- Three of these hold the roof plate of a small quadcopter above its base plate; 9,000 are needed a year.
- The base plate is 2 mm thick and the roof 1.6 mm. An M2 x 6 screw comes through each, on the post's axis.
- Between the plates a camera tilts, sweeping a height of 20.5 mm that must stay clear. The whole craft should stay low.
- Soft rings with a 3.7 mm bore are pushed over the outside and must not slip. They carry the camera or the battery leads.
- The most loaded post takes 45 N along its axis when the craft falls.
- The roof comes off for repairs, so the threads are used repeatedly.
- Every gram counts.

At 22 mm long, the post leaves 1.5 mm over the camera's sweep, to be shared above and below. A diameter of 4 mm stretches the soft rings by 0.3 mm, which makes them grip, and leaves 1 mm of wall around an M2 thread.

Aluminium 6061 keeps it light and still holds a thread that is opened often. The 45 N is no burden: over the 9.4 mm² left around the thread it is 5 MPa.

It is turned from 4 mm bar, so the outside needs only a knurl, which helps the rings and fingers to hold. Both ends are tapped 5.5 mm deep. The screws enter 4.0 mm at the base and 4.4 at the roof, so neither bottoms. The drillings stop at 7 mm plus their points, which leaves the middle solid. Chamfers of 0.3 mm lead the rings on, and anodising protects the surface.

CAD program (build123d, mm):

```python
"""Post."""

import math
from build123d import *

M2 = 2.0
M2_CORE = 1.6
POST_D, POST_H, POST_THREAD, POST_DRILL, POST_CHAMFER = 4.0, 22.0, 5.5, 7.0, 0.3
ON_FLOOR = (Align.CENTER, Align.CENTER, Align.MIN)


def half_section(points):
    """An (r, z) polygon, to be revolved about z."""
    with BuildSketch(Plane.XZ) as sketch:
        Polygon(*points, align=None)
    return sketch.sketch


# Knurled from end to end, and tapped M2 at both ends
point = M2_CORE / 2 / math.tan(math.radians(59))
with BuildPart() as post:
    Cylinder(POST_D / 2, POST_H, align=ON_FLOOR)
    chamfer(post.edges().filter_by(GeomType.CIRCLE), POST_CHAMFER)
    hole = [(0, 0), (M2 / 2, 0), (M2 / 2, POST_THREAD), (M2_CORE / 2, POST_THREAD), (M2_CORE / 2, POST_DRILL), (0, POST_DRILL + point)]
    revolve(half_section(hole), Axis.Z, mode=Mode.SUBTRACT)
    revolve(half_section([(r, POST_H - z) for r, z in hole]), Axis.Z, mode=Mode.SUBTRACT)

result = post.part
```
